- Job: one of two discs that turn the fast orbit of two cranks into slow output torque.
- Centre: the disc's own axis.
- Pins: 52 fixed pins of 3.99 mm on a 145.01 mm circle. They lie in 4 mm grooves on a 145 mm circle, and the load seats each against its groove's side. The disc must step back one pin for each orbit.
- Cranks: 1 mm throw, 780 rpm, 48 mm either side of centre. Roller sets 33 mm outside and 9 mm wide run directly in the disc.
- Carrier posts pass through at 60, 120, 240 and 300 degrees: 42 degree sectors, 35 to 61 mm radius, 6 mm corners.
- A 43 mm passage stays open during the orbit.
- Both discs share 18.4 mm of axial room and sit half a turn apart; fitters must be able to see which way round each lies.
- 132 N m rated, 660 N m momentary, on each disc.
- Play at the loaded flanks: about 0.002 mm.
- 10,000 a year, running in grease.

One step for each orbit on 52 pins means 51 lobes. Rollers run on the bores and pins on the edge, so the whole disc is 100Cr6, hardened through. It is forged, turned, milled and press-quenched to stay round. Faces and raceways are ground, and the lobes are then form-ground from the raceways, because those two must agree.

The lobe curve is drawn for slightly altered pins, 3.83 mm on a 144.78 mm circle. That leaves the 0.002 mm on the flanks and about 0.035 mm at tips and roots, where contact would only jam.

At 9 mm thick, the disc supports the full roller set, and two fit the room with 0.4 mm over. The windows are the posts grown by 2 mm: 1 mm for the throw and 1 mm clear. The 46 mm centre hole leaves 44 mm open in orbit. One 4 mm hole beside one crank shows which way the disc lies.

CAD program (CadQuery, mm):

```python
"""Cycloid disc."""

from math import asin, cos, degrees, hypot, pi, radians, sin
import cadquery as cq

SMALL_EDGE = 0.3
PINS = 52
LOBES = PINS - 1
THROW = 1.0
PROFILE_CIRCLE, PROFILE_PIN_D = 144.78, 3.83  # corrected: 0.002 of play on the loaded flanks, 0.035 at tips and roots
DISC_T = 9
DISC_BORE = 46
DISC_EDGE = 1
TIMING_CIRCLE, TIMING_ANGLE, TIMING_D = 116, 26, 4  # one hole a disc; the two discs' holes lie beside different cranks
WINDOW_PLAY = THROW + 1  # round each post
ROLLER_D = 5
POST_ANGLES, POST_SPAN, POST_IN, POST_OUT, POST_CORNER = (60, 120, 240, 300), 42, 35, 61, 6
MODULE, SUN_TEETH, SPUR_TEETH = 1, 57, 39
CRANK_R, CRANK_ANGLES = MODULE * (SUN_TEETH + SPUR_TEETH) / 2, (0, 180)
ECCENTRIC_D = 23
ROLLER_BORE = ECCENTRIC_D + 2 * ROLLER_D


def polar(radius, angle):
    return radius * cos(radians(angle)), radius * sin(radians(angle))


def on_circle(diameter, angles):
    return [polar(diameter / 2, angle) for angle in angles]


def cycloid_point(lobe, outside=0):
    """A point of the disc's profile, or so far outside it. Whole values of lobe are roots; the first lies on +x."""
    t, r = 2 * pi * lobe / LOBES, PROFILE_CIRCLE / 2
    nx, ny = r * cos(t) - THROW * PINS * cos(PINS * t), r * sin(t) - THROW * PINS * sin(PINS * t)
    inward = (PROFILE_PIN_D / 2 - outside) / hypot(nx, ny)
    return r * cos(t) - THROW * cos(PINS * t) - inward * nx, r * sin(t) - THROW * sin(PINS * t) - inward * ny


def post(height, grown=0):
    """One post, lying on +x: a sector of a ring with round corners."""
    r_in, r_out = POST_IN - grown, POST_OUT + grown
    a_in, a_out = (POST_SPAN / 2 + degrees(asin(grown / r)) for r in (r_in, r_out))
    return (
        cq.Workplane("XY")
        .moveTo(*polar(r_in, -a_in))
        .lineTo(*polar(r_out, -a_out))
        .threePointArc((r_out, 0), polar(r_out, a_out))
        .lineTo(*polar(r_in, a_in))
        .threePointArc((r_in, 0), polar(r_in, -a_in))
        .close()
        .extrude(height)
        .edges("|Z")
        .fillet(POST_CORNER + grown)
    )


spots = [(1 - cos(pi * k / 24)) / 2 for k in range(25)]
profile = cq.Workplane("XY")
for k in range(LOBES):
    profile = profile.spline([cycloid_point(k + spot) for spot in spots])
disc = profile.wire().extrude(DISC_T)  # form-ground from the raceways after hardening

# centre hole
disc = disc.faces(">Z").workplane(origin=(0, 0, 0)).hole(DISC_BORE)
disc = disc.edges("%CIRCLE").chamfer(DISC_EDGE)

# raceways
disc = (
    disc.faces(">Z")
    .workplane(origin=(0, 0, 0))
    .pushPoints(on_circle(2 * CRANK_R, CRANK_ANGLES))
    .hole(ROLLER_BORE)
)
disc = disc.edges("%CIRCLE").edges(cq.selectors.RadiusNthSelector(0)).chamfer(SMALL_EDGE)

# windows for the posts
window = post(DISC_T, WINDOW_PLAY)
for angle in POST_ANGLES:
    disc = disc.cut(window.rotate((0, 0, 0), (0, 0, 1), angle))

# timing hole
disc = (
    disc.faces(">Z")
    .workplane(origin=(0, 0, 0))
    .pushPoints(on_circle(TIMING_CIRCLE, [TIMING_ANGLE]))
    .hole(TIMING_D)
)

result = disc
```
